- Holds a milling spindle on a robot's tool adapter, in any attitude. The spindle must come out without disturbing the adapter.
- Datum: the adapter's flat front face, and the 6 mm dowel hole in it.
- Adapter: 63.7 mm wide; the face runs from 14 mm above the dowel to 42 mm below. One M8 screw comes forward through it, 32 mm below the dowel.
- Spindle: steel body of 50 mm, 3.5 kg, 1 kW, 3 mm cutter. Its axis is parallel to the face and 45 mm ahead. A 60 mm collar rests 14 mm above the dowel; 148 mm of plain body lies below the collar.
- Dust and chips.
- 3,000 a year.

The body must be gripped evenly, so the clamp closes round it: a 50 mm bore, 63 mm long, with a 2 mm slit on one side and two M5 screws across it. At 5 kN each they give 0.12 × 2 × 10 = 2.4 kN of friction, against a weight of 35 N. The collar rests on the top face and sets the height.

A single M8 screw would let the clamp turn. Two 10 mm cheeks therefore reach back on either side of the adapter in a 64 mm channel, with 0.15 mm of play each. The dowel carries the weight, so the screw only pulls. Between the adapter's face and the bore there are 20 mm, enough for 13 mm of thread.

It is milled from a 6061-T6 block, which keeps load off the wrist, and slit last, so that the bore stays round while it is cut. The outer corners are cut off. One side has a shallow 22 mm seat with four M4 threads.

The part in CadQuery (millimetres):

```python
"""Spindle clamp. x points forward from the adapter, z up along the spindle.

The adapter's front face lies at x = 20, and the dowel hole in it at y = 0, z = -38.
"""

import math
import cadquery as cq

X = (1, 0, 0)
Y = (0, 1, 0)
Z = (0, 0, 1)
BACK = (-1, 0, 0)
NEAR = (0, -1, 0)


def on(point, out):
    """A frame on a face: z points out of it."""
    return cq.Plane(origin=point, xDir=Y if out[0] else Z if out[1] else X, normal=out)


def polar(radius, angle):
    return radius * math.cos(math.radians(angle)), radius * math.sin(math.radians(angle))


def ring(centre, out, radius, angles):
    return [on(centre, out).toWorldCoords(polar(radius, a)).toTuple() for a in angles]


LEAD_IN = 0.5
PITCH = {3: 0.5, 4: 0.7, 5: 0.8, 6: 1, 8: 1.25, 10: 1.5, 12: 1.75, 16: 2}
CLEAR = {3: 3.4, 4: 4.5, 5: 5.5, 6: 6.6, 8: 9, 10: 11, 12: 13.5, 16: 18.5}
PIN_GRIP = 0.02
ADAPTER_FRONT = 20
SPINDLE_X = 65
HOLDER_HALF = 42
HOLDER_FRONT = 102
HOLDER_Z = (-87, -24)
HOLDER_HEIGHT = HOLDER_Z[1] - HOLDER_Z[0]
CHANNEL = 64
SLIT = 2
HOLDER_SIDE = [
    (ADAPTER_FRONT - 3, HOLDER_Z[0]),
    (HOLDER_FRONT - 8, HOLDER_Z[0]),
    (HOLDER_FRONT, HOLDER_Z[0] + 8),
    (HOLDER_FRONT, HOLDER_Z[1] - 22),
    (HOLDER_FRONT - 22, HOLDER_Z[1]),
    (-12, HOLDER_Z[1]),
    (-29, -41),
]
HOLDER_FACETS = [(48, -HOLDER_HALF), (62, -40), (93, -30), (HOLDER_FRONT, -18)]
PINCH_EAR = (78, 28)
HOLDER_SCREW_Z = -70
SPARE_SEAT = (16, -HOLDER_HALF, -54)
SPARE_TAPS = ring(SPARE_SEAT, NEAR, 17, (0, -60, -120, 180))
PINCH_HOLES = [(PINCH_EAR[0], 35, z) for z in (-72, -40)]
PINCH_TAPS = [(SPINDLE_X - SLIT / 2, y, z) for _, y, z in PINCH_HOLES]
SPINDLE_D = 50


def cut_turned(body, profile, at, out):
    """Cuts a body of revolution, from corners (radius, z), into the face at each point."""
    tool = cq.Workplane("XZ").polyline(profile).close().revolve(360, (0, 0, 0), (0, 1, 0)).val()
    for p in at:
        body = body.cut(tool.moved(on(p, out).location))
    return body


def seat(body, at, out, d, depth):
    """A flat-bottomed bore with a lead-in."""
    r = d / 2
    mouth = [(r + LEAD_IN, 1), (r + LEAD_IN, 0), (r, -LEAD_IN)]
    return cut_turned(body, [(0, 1), *mouth, (r, -depth), (0, -depth)], at, out)


def drilled(body, at, out, d, depth):
    return cut_turned(body, [(0, 0.5), (d / 2, 0.5), (d / 2, -depth), (0, -depth - 0.3 * d)], at, out)


def piloted(body, at, out, d, depth, pilot_d, pilot_depth):
    """Holes with the deeper, pointed end of the drill that comes first."""
    profile = [
        (0, 0.5),
        (d / 2, 0.5),
        (d / 2, -depth),
        (pilot_d / 2, -depth),
        (pilot_d / 2, -pilot_depth),
        (0, -pilot_depth - 0.3 * pilot_d),
    ]
    return cut_turned(body, profile, at, out)


def tapped(body, at, out, d, depth):
    return piloted(body, at, out, d, depth, round(d - PITCH[d] + 0.001, 1), depth + 3 * PITCH[d])


def reamed(body, at, out, d, depth):
    return piloted(body, at, out, d, depth, round(d, 1) - 0.2, depth + 1)


def holder_plan():
    """Facets on the near side, the ear for the pinch screws on the far one."""
    rear, (ear, root), (front, edge) = HOLDER_SIDE[-1][0] - 1, PINCH_EAR, HOLDER_FACETS[-1]
    return [
        (rear, -HOLDER_HALF),
        *HOLDER_FACETS,
        (front, -edge),
        (front - root - edge, root),
        (ear, root),
        (ear, HOLDER_HALF),
        (rear, HOLDER_HALF),
    ]


base = cq.Workplane("XY", origin=(0, 0, HOLDER_Z[0]))
plan = base.polyline(holder_plan()).close().extrude(HOLDER_HEIGHT)
channel = (
    base.moveTo(ADAPTER_FRONT - HOLDER_FRONT / 2, 0)
    .rect(HOLDER_FRONT, CHANNEL)
    .extrude(HOLDER_HEIGHT)
)
slit = base.moveTo(SPINDLE_X, HOLDER_HALF).rect(SLIT, HOLDER_HALF).extrude(HOLDER_HEIGHT)

clamp = (
    cq.Workplane("XZ")
    .polyline(HOLDER_SIDE)
    .close()
    .extrude(HOLDER_HALF, both=True)
    .intersect(plan)
    .cut(channel)
    .cut(slit)
)
clamp = seat(clamp, [(SPINDLE_X, 0, HOLDER_Z[1])], Z, SPINDLE_D, HOLDER_HEIGHT + 0.5)
clamp = tapped(clamp, [(ADAPTER_FRONT, 0, HOLDER_SCREW_Z)], BACK, 8, 13)
clamp = reamed(clamp, [(ADAPTER_FRONT, 0, -38)], BACK, 6 - PIN_GRIP, 7)
clamp = seat(clamp, [SPARE_SEAT], NEAR, 22, 4)
clamp = tapped(clamp, SPARE_TAPS, NEAR, 4, 5)
clamp = drilled(clamp, PINCH_HOLES, X, CLEAR[5], PINCH_EAR[0] - SPINDLE_X - SLIT / 2)
clamp = tapped(clamp, PINCH_TAPS, X, 5, 13)

result = clamp
```
